Between sprocket and idler, the upper run of a robot's steel track needs one roller a side to carry it. The load is about 150 N, at up to 180 rpm.

The track's slats are 114 mm wide. Measured from their inner face, guide pins of 7 mm reach 22 mm down, 22 mm either side of the middle. Hinge knuckles reach 10.5 mm down within 15 mm of the middle, and thinner hinge pins 8.5 mm down out to 37 mm.

The slats' inner face runs 47.5 mm above the roller's axis. The axle has a 12 mm journal for two 6001 bearings (12 × 28 × 8 mm). From the middle, outboard positive, they sit from -46 to -38 and from +20 to +28 mm. A push-in cap, 36 mm across and 6 mm thick, closes the outer end.

It sees grit, water, no grease, and up to 60 °C. 80 a year.

The track's underside draws the profile. Two 95 mm rims, from 38 to 50 mm off the middle, carry the slats outside the hinge pins. A middle rib of 73 mm leaves 0.5 mm under the knuckles. The grooves between them are cut down to 44 mm, which clears the guide pins' tips by 3.5 mm. The rib's flanks, 18 mm off the middle, keep the pins and so the track in line.

I turn it from acetal bar in two chuckings. At 150 N it is strong enough, runs dry against steel and doesn't rust. At 80 a year a mould wouldn't pay.

Acetal grows more than a steel bearing when warm, so the seats are bored 0.5 % under size, to 27.86 mm, and still grip at 60 °C. Each seat ends at a shoulder, and both open outward, so the bearings press in from either end. The outer end has a 36 mm recess, 6 mm deep, for the cap.

The model, in FreeCAD:

```python
"""Return roller."""

import FreeCAD as App
import Part
from FreeCAD import Vector

BEARINGS = {"6001": (12, 17.1, 28, 8), "6003": (17, 22.8, 35, 10), "6201": (12, 18.4, 32, 10), "6204": (20, 28.6, 47, 14), "6810": (50, 56, 65, 7)}
LEAD = 0.5  # lead-in chamfer
ACETAL_PRESS = 0.005  # of a bearing's diameter: its seat in acetal still grips at 60 C
ROLLER_D = 95
WHEEL_W = 100
ROLLER_CAP_D = 36
CAP_T = 6
AXLE_SHOULDER = -46
AXLE_GROOVE = 28


def half_section(steps):
    """The sketch of a round piece from (diameter, z) or (diameter, z, chamfer)."""
    points, corners = [Vector(s[0] / 2, 0, s[1]) for s in steps], []
    for k, (step, here) in enumerate(zip(steps, points)):
        neighbours = points[k - 1], points[(k + 1) % len(points)]
        corners += [here + (n - here).normalize() * step[2] for n in neighbours] if len(step) > 2 else [here]
    return Part.Face(Part.makePolygon(corners + corners[:1]))


def turned(*steps):
    return half_section(steps).revolve(Vector(0, 0, 0), Vector(0, 0, 1), 360)


diameter = ROLLER_D
waist = 44
number = "6001"
cap = ROLLER_CAP_D

bore, width = round(BEARINGS[number][2] * (1 - ACETAL_PRESS), 2), BEARINGS[number][3]
face, rim, rib = WHEEL_W / 2, 38, diameter - 22
outside = [(diameter, face, 1), (diameter, rim, LEAD), (waist, rim), (waist, 18), (rib, 18, 1)]
inner, outer = AXLE_SHOULDER + width, AXLE_GROOVE - width
wheel = turned(*[(s[0], -s[1], *s[2:]) for s in outside], *reversed(outside), (cap, face, LEAD), (cap, face - CAP_T), (bore, face - CAP_T, LEAD),
               (bore, outer), (bore - 5, outer), (bore - 5, inner), (bore, inner), (bore, -face, LEAD))

result = wheel
Part.show(result)
```
